- Closes a belt case and ties it to a screw's bearing block and a motor, both standing on top. Datum: the screw's axis, x toward the motor.
- Case below: 154 × 78 mm, from x = -43 to 111, with M4 threads at x = -37, 38 and 104, y = ±34. The belt well is 45 mm wide.
- Bearing block: 64 mm square, held by four M6 cap screws from below on a 50 mm square. The case lies flat beneath their heads. A bearing's outer ring, Ø32, stands 2 mm out of the block; nothing inside Ø26 may be touched. A Ø18 hub passes through.
- Motor at x = 77.5: spigot Ø50 × 3 mm, M5 screws at ±24.75 mm each way. It must slide 2.5 mm inward and 1.5 mm outward.
- A tapped frame, 60 × 57.5 × 6 mm, slides with the motor underneath and may not project into the well.
- The bearing pushes down with 4.1 kN at the motor's peak, and with 12 kN when an overrun drives the leg out onto its front buffer, which pulls the four M6 screws up with the same 12 kN. A pulling leg lifts the bearing block with up to 4.1 kN. 360 a year.

This plate carries the screw's thrust and locates two shafts, so the bearing recess and the motor opening are milled in one set-up, from 6061.

- **Thickness, 10 mm:** a 7 mm pocket for the sliding frame plus a 3 mm ledge, equal to the motor's spigot. It also sinks the M6 heads 6.5 mm and leaves 3.5 mm under them, where in an overrun each head pulls with 12,000 / 4 = 3,000 N.
- **Bearing:** a Ø32 recess, 2 mm deep, over a Ø26 hole. Inside the ring's 0.5 mm chamfer the shoulder bears on 224 mm², and in an overrun it carries 12,000 / 224 = 54 MPa.
- **Motor:** the Ø50 opening and four 5.5 mm slots are lengthened by 4 mm and centred at x = 77, which gives the uneven travel. The 64.5 × 58 mm pocket leaves the frame 0.25 mm at each end of its travel and at each side.
- **Case screws:** six M4 holes with 4.5 mm deep counterbores. When the leg pulls, the four round the bearing block hold 4,100 / 4 = 1,025 N each.

The pocket leaves only 1.75 mm of wall at the front edge. That wall carries no screw.

CAD program (CadQuery, mm):

```python
"""Housing lid."""

import cadquery as cq

CLEARANCE = {2: 2.4, 3: 3.4, 4: 4.5, 5: 5.5, 6: 6.6}
COUNTERBORE = {4: (8, 4.5), 6: (11, 6.5)}  # diameter, depth
LEAD_IN = 0.5
LID_T = 10
HOUSING_BACK, HOUSING_FRONT, HOUSING_W, HOUSING_CORNER = -43, 111, 78, 3
LID_SCREWS = [(x, s * 34) for x in (-37, 38, 104) for s in (-1, 1)]
BELT_PITCH = 5
BELT_TEETH = 55
TEETH = 24
MOTOR_X = (BELT_TEETH - TEETH) * BELT_PITCH / 2
MOTOR_PILOT = 50
MOTOR_CIRCLE = 70
MOTOR_SCREWS = [(i * MOTOR_CIRCLE / 8 ** 0.5, j * MOTOR_CIRCLE / 8 ** 0.5) for i in (-1, 1) for j in (-1, 1)]
TAKE_UP, TAKE_UP_MIDDLE = 4, -0.5  # the motor slides 2.5 in to take the belt and 1.5 out to tension it
NUT_PLATE = (60, 57.5)
NUT_PLATE_CORNER = 4
NUT_POCKET, NUT_POCKET_DEPTH = (NUT_PLATE[0] + TAKE_UP + 0.5, NUT_PLATE[1] + 0.5), 7
THRUST_D = 32
THRUST_PILOT = 2
THRUST_SHOULDER = 26
TIE = 25
TIES = [(i * TIE, j * TIE) for i in (-1, 1) for j in (-1, 1)]

HOUSING_L, HOUSING_MIDDLE = HOUSING_FRONT - HOUSING_BACK, (HOUSING_FRONT + HOUSING_BACK) / 2
MOTOR_SLOTS = [(MOTOR_X + TAKE_UP_MIDDLE + x, y) for x, y in MOTOR_SCREWS]

nut_pocket = (
    cq.Workplane("XY")
    .center(MOTOR_X + TAKE_UP_MIDDLE, 0)
    .rect(*NUT_POCKET)
    .extrude(NUT_POCKET_DEPTH)
    .edges("|Z")
    .fillet(NUT_PLATE_CORNER)
)

result = (
    cq.Workplane("XY")
    .center(HOUSING_MIDDLE, 0)
    .rect(HOUSING_L, HOUSING_W)
    .extrude(LID_T)
    .edges("|Z")
    .fillet(HOUSING_CORNER)
    # thrust bearing seat, with its lead-in
    .faces(">Z")
    .workplane(origin=(0, 0, 0))
    .cboreHole(THRUST_SHOULDER, THRUST_D, THRUST_PILOT)
    .faces(">Z")
    .edges(cq.selectors.RadiusNthSelector(-1))
    .chamfer(LEAD_IN)
    # motor pilot and screw slots
    .faces(">Z")
    .workplane(origin=(0, 0, 0))
    .pushPoints([(MOTOR_X + TAKE_UP_MIDDLE, 0)])
    .slot2D(TAKE_UP + MOTOR_PILOT, MOTOR_PILOT)
    .cutThruAll()
    .faces(">Z")
    .workplane(origin=(0, 0, 0))
    .pushPoints(MOTOR_SLOTS)
    .slot2D(TAKE_UP + CLEARANCE[5], CLEARANCE[5])
    .cutThruAll()
    .cut(nut_pocket)
    # lid screws from the top, ties from the underside
    .faces(">Z")
    .workplane(origin=(0, 0, 0))
    .pushPoints(LID_SCREWS)
    .cboreHole(CLEARANCE[4], *COUNTERBORE[4])
    .faces("<Z")
    .workplane(origin=(0, 0, 0))
    .pushPoints(TIES)
    .cboreHole(CLEARANCE[6], *COUNTERBORE[6])
)
```
